- Fixed body of a screw lift; carries its turning nut. Datum: lift axis, top of floor plate z = 0.
- Floor plate: six 9 mm holes on radius 96 from 0°; two dowel holes on radius 94 at 90° and 270°.
- Nut bearing: 180 outside, 13 wide, underside at z = 107. Its split outer ring is clamped from above by an 8 mm ring with twelve M5 screws on radius 99, from 15°.
- A 160 mm disc turns just below the bearing.
- Three guide sleeves, 35 mm, on radius 145 at 30°, 150° and 270°; flanges bear upward at z = 80.
- Gear reducer's plate lies at z = 119.8: M6 on radius 120 and 6 mm dowels on radius 137, at 84° and 136°.
- A camera lead leaves at −30°, at floor level.
- Load: 7 kN down, 1.7 kN·m tipping.
- 1,000 yearly.

One body has to hold bearing, guides and gear centres in fixed relation, with bosses and arms standing out at several angles. Sand-cast A356 gives that shape in one light piece, and 1,000 a year does not call for a metal die.

The outside tapers 1.5° downward from the top face, which is the parting. The wall is about 10 mm at the foot and 21 mm directly under the bearing.

- The bearing seat is 12.8 mm deep for a 13 mm bearing. The ring stands 0.2 mm proud, so the clamp presses on it and not on the casting.
- The bore below is 172 mm, 6 mm clear of the turning disc.
- The sleeves get bores about 40 mm long, to stand square.
- Tipping pulls the worst foot with 1.7/(3 × 0.096) − 7/6 = 4.7 kN, so the M8 threads are 22 mm deep, in columns that run up to the top face. The bore cuts into the columns and leaves 3 mm of metal inside each thread at the foot.
- An arch at the foot passes the camera lead.

The model, in build123d:

```python
"""Lift housing. Here z = 0 is the ground; the top of the floor plate, the brief's datum, lies at z = 30."""

import math
from functools import cache
from build123d import *

def sin(angle):
    return math.sin(math.radians(angle))


def cos(angle):
    return math.cos(math.radians(angle))


def tan(angle):
    return math.tan(math.radians(angle))


def polar(radius, angle):
    return radius * cos(angle), radius * sin(angle)


def circle_of(radius, count, first=0):
    return [polar(radius, first + k * 360 / count) for k in range(count)]


SIDES = (1, -1)  # the two arms, either way from the gear reducer
UP = (Align.CENTER, Align.CENTER, Align.MIN)
PITCH = {3: 0.5, 4: 0.7, 5: 0.8, 6: 1, 8: 1.25, 10: 1.5}  # ISO metric coarse
LEAD_IN = 0.5
DOWEL = 6
DOWEL_DEPTH = 7
DOWEL_TIGHT = DOWEL - 0.02
PLATE = 6
BASE_Z = 24
FLOOR_Z = BASE_Z + PLATE
STROKE, OVERRUN = 55, 2
ROLLER_D, ROLLER_WIDTH, ROLLER_SHOULDERS = 180, 13, (160, 172)  # crossed roller bearing RB15013
ROLLER_SEAT, NIP = ROLLER_D + 0.02, 0.2  # H7; the outer ring stands proud by the nip, so its clamp holds even a bearing that is 0.12 under width
HOUSING_Z, HOUSING_R, HOUSING_DECK, CAST_DRAFT = 150, 108, 25, 1.5
HOUSING_TOP, ROLLER_Z = HOUSING_Z - NIP, HOUSING_Z - ROLLER_WIDTH
HOUSING_FEET, HOUSING_DOWELS, CLAMP_SCREWS = circle_of(96, 6), circle_of(94, 2, 90), circle_of(99, 12, 15)
FOOT_THREAD = 22
CLAMP_THREAD = 14
GUIDES = circle_of(145, 3, 30)
GUIDE_BOSS_R = 26
SLEEVE_D = 35
SLEEVE_FLANGE = 3
COLLAR_HEIGHT = 18
GUIDE_Z0 = FLOOR_Z + OVERRUN + COLLAR_HEIGHT
SLEEVE_Z0 = GUIDE_Z0 + STROKE + OVERRUN
LIFT_BEARING = 110
ARM_BEARINGS, ARM_WIDTH, ARM_REACH = [LIFT_BEARING + side * 26 for side in SIDES], 30, 137  # two arms of the housing carry the lift reducer's plate
ARM_SCREWS, ARM_DOWELS = ([polar(reach, bearing) for bearing in ARM_BEARINGS] for reach in (120, ARM_REACH))
CAMERA_LEAD = -30


def disc(d, z0, z1, mode=Mode.ADD):
    with Locations((0, 0, z0)):
        Cylinder(d / 2, z1 - z0, align=UP, mode=mode)


def revolved(*corners, mode=Mode.ADD):
    """A half section of (radius, z) corners, turned about z."""
    with BuildSketch(Plane.XZ) as section:
        Polygon(*corners, align=None)
    revolve(section.sketch, Axis.Z, mode=mode)


@cache
def blind_thread(d, depth):
    """A tapped hole down from z = 0, drilled three pitches deeper."""
    core, drilled = (d - PITCH[d]) / 2, depth + 3 * PITCH[d]
    with BuildPart() as hole:
        revolved((0, 0), (d / 2, 0), (d / 2, -depth), (core, -depth), (core, -drilled), (0, -drilled - core * tan(31)))
    return hole.part


def tapped(places, d, depth):
    with Locations(*places):
        add(blind_thread(d, depth), mode=Mode.SUBTRACT)


def on_top(spots, z):
    return [Pos(x, y, z) for x, y in spots]


def from_below(spots, z):
    return [Pos(x, y, z) * Rot(180, 0, 0) for x, y in spots]


def chamfered_bore(d, z0, z1, ends=(True, True)):
    """A bore at the present places, with a lead-in at its lower and upper end."""
    low, high = (LEAD_IN * end for end in ends)
    corners = [(0, z0), (d / 2 + low, z0), *[(d / 2, z0 + low)] * ends[0], *[(d / 2, z1 - high)] * ends[1], (d / 2 + high, z1), (0, z1)]
    with BuildPart() as bore:
        revolved(*corners)
    add(bore.part, mode=Mode.SUBTRACT)


def housing_casting(stock=0):
    """The lift housing as cast, with `stock` on the faces that are machined. It tapers down from its top, the parting."""
    top, deck, foot, boss = HOUSING_TOP + stock, HOUSING_Z - HOUSING_DECK, FLOOR_Z - stock, SLEEVE_Z0 + SLEEVE_FLANGE - stock
    bore = ROLLER_SHOULDERS[1] / 2

    def at(radius, z):
        return radius - (HOUSING_Z - z) * tan(CAST_DRAFT)

    with BuildPart() as casting:
        revolved((0, top), (at(HOUSING_R, top), top), (at(HOUSING_R, deck), deck), (at(102, deck - 12), deck - 12), (at(102, foot), foot), (0, foot))
        for x, y in GUIDES:
            with Locations((x, y, boss)):
                Cone(at(GUIDE_BOSS_R, boss), at(GUIDE_BOSS_R, top), top - boss, align=UP)
            with BuildSketch(Plane.XY.offset(deck + 2)), Locations(Rot(0, 0, math.degrees(math.atan2(y, x)))), Locations((115, 0)):
                Rectangle(60, 2 * at(GUIDE_BOSS_R - 3, deck + 2))
            extrude(amount=top - deck - 2, taper=-CAST_DRAFT)
        for bearing in ARM_BEARINGS:
            with BuildSketch(Plane.XY.offset(deck + 2)), Locations(Rot(0, 0, bearing)):
                SlotCenterPoint((HOUSING_R, 0), (ARM_REACH, 0), ARM_WIDTH)
            extrude(amount=top - deck - 2, taper=-CAST_DRAFT)
        with Locations(*on_top(HOUSING_FEET, foot)):
            Cone(at(14, foot), at(14, top), top - foot, align=UP)
        revolved((0, top), (bore - 3, top), (bore - 2, deck), (bore - 2, deck - 0.1), (bore + 1, deck - 10), (bore + 3, foot), (0, foot), mode=Mode.SUBTRACT)
        with BuildSketch(Plane(Rot(0, 0, CAMERA_LEAD) * Plane.YZ.offset(60).location)):  # arch for the floor camera's lead
            Polygon((-16, foot), (16, foot), (10, FLOOR_Z + 22), (-10, FLOOR_Z + 22), align=None)
        extrude(amount=60, mode=Mode.SUBTRACT)
    return casting.part


with BuildPart() as housing:
    add(housing_casting())
    disc(ROLLER_SHOULDERS[1], HOUSING_Z - HOUSING_DECK - 8, HOUSING_TOP, Mode.SUBTRACT)
    chamfered_bore(ROLLER_SEAT, ROLLER_Z, HOUSING_TOP, (False, True))
    with Locations(*GUIDES):
        chamfered_bore(SLEEVE_D, SLEEVE_Z0 + SLEEVE_FLANGE, HOUSING_TOP, (False, True))
    tapped(on_top(CLAMP_SCREWS, HOUSING_TOP), 5, CLAMP_THREAD)
    tapped(on_top(ARM_SCREWS, HOUSING_TOP), 6, CLAMP_THREAD)
    tapped(from_below(HOUSING_FEET, FLOOR_Z), 8, FOOT_THREAD)
    with Locations(*HOUSING_DOWELS):
        disc(DOWEL_TIGHT, FLOOR_Z, FLOOR_Z + DOWEL_DEPTH, Mode.SUBTRACT)
    with Locations(*ARM_DOWELS):
        disc(DOWEL_TIGHT, HOUSING_TOP - DOWEL_DEPTH, HOUSING_TOP, Mode.SUBTRACT)

result = housing.part
```
